Inside a rolling inspection camera, one part must keep the roll bearing in its seat, hold the roll motor in mesh and carry a circuit board; 150 are needed a year. From the roll axis and the front face of the camera's back, with which the bearing's 36 mm outer ring lies flush, a fixed stem 20 mm thick reaches 10 mm forward and carries a gear 31 mm across, and wires come out along the axis. The motor is 13 mm thick with its axis 20 mm below, has a pilot 12.95 mm across and 1.5 mm long on its face, ears for two M2 screws 11 mm to either side and a shaft that must reach back 11.5 mm from its face to a pinion 11 mm across between 1.5 and 6.5 mm; the board stands on two M3 posts 21 mm to either side and 10 mm above the axis, and the cavity is 64 mm square with 20 mm corners.

The motor's shaft sets the thickness: its face must be 13 mm ahead of the camera's back. I mill a disc of that thickness and 58 mm diameter from aluminium plate, from both sides, and leave it bare.

A recess 33 mm wide and 10.5 mm deep takes the gear with 1 mm of room all round and clears the stem's end by 0.5 mm. Its rim does the clamping: it overlaps the bearing's outer ring by 1.25 mm and leaves the gear free. The ring lies flush, so under a flat back a ring 0.1 mm narrow, which its tolerance allows, stays loose by as much. I therefore mill the back 0.2 mm lower outside a 35.5 mm circle, so that it bears on the ring alone. The rim follows a narrow ring into its 36 mm seat with 0.25 mm of room all round; at 0.1 mm, the plate still stands 0.1 mm off the camera's back and 0.4 mm off the stem's end. The remaining 2.5 mm floor has a 16 mm hole for the wires.

One 13 mm hole through the plate centres the motor. It also lets the pinion pass, and breaks into the recess, where the gears mesh. The motor's screws stand outside the recess and so have 12.8 mm of thickness.

Three countersunk M3 screws hold the plate to the camera's back, and their flush heads leave the board's side clear.

The model, in CadQuery:

```python
"""Roll plate. Clamps the crossed roller bearing, and carries the roll motor and the board.

y runs forward along the roll axis, and z up. The front face of the camera's back is at y = 21."""

import cadquery as cq

CLEARANCE = {2: 2.4, 2.5: 2.9, 3: 3.4, 4: 4.5, 5: 5.5, 6: 6.6, 8: 9}  # ISO 273 medium
CAMERA_BACK_Y = (4, 21)
ROLL_MODULE = 0.5
SUN_TEETH = 60
ROLL_TEETH = 20
ROLL_PLATE_Y = 34
RIM_D = 35.5  # enters the bearing's 36 mm seat when the ring is narrow
RIM_H = 0.2  # the rim stands proud by this, and so bears on the ring alone

# Spots are (z, x), the local coordinates of the ZX workplane.
ROLL_MOTOR = (-ROLL_MODULE * (SUN_TEETH + ROLL_TEETH) / 2, 0)
ROLL_PLATE_SCREWS = [(-12, -21), (-12, 21), (23, 0)]
ROLL_MOTOR_SCREWS = [(ROLL_MOTOR[0], -11), (ROLL_MOTOR[0], 11)]
CAMERA_BOARD_Z = 8
CAMERA_POSTS = [(CAMERA_BOARD_Z + 2, -21), (CAMERA_BOARD_Z + 2, 21)]


def disc(d, start, end):
    """A disc about the roll axis, from y = start to y = end."""
    return cq.Workplane("ZX", origin=(0, start, 0)).circle(d / 2).extrude(end - start)


back = CAMERA_BACK_Y[1]
plate = (
    disc(58, back + RIM_H, ROLL_PLATE_Y)
    .union(disc(RIM_D, back, back + RIM_H))
    .cut(disc(33, back, ROLL_PLATE_Y - 2.5))
)

# Every hole goes through from the front face.
plate = (
    plate.copyWorkplane(cq.Workplane("ZX", origin=(0, ROLL_PLATE_Y, 0)))
    .pushPoints([ROLL_MOTOR])
    .hole(13)
    .pushPoints([(0, 0)])
    .hole(16)
    # clearance holes for ISO 10642 screws
    .pushPoints(ROLL_PLATE_SCREWS)
    .cskHole(CLEARANCE[3], 2 * 1.14 * 3, 90)
    .pushPoints(ROLL_MOTOR_SCREWS)
    .hole(2)
    .pushPoints(CAMERA_POSTS)
    .hole(3)
)

result = plate
```
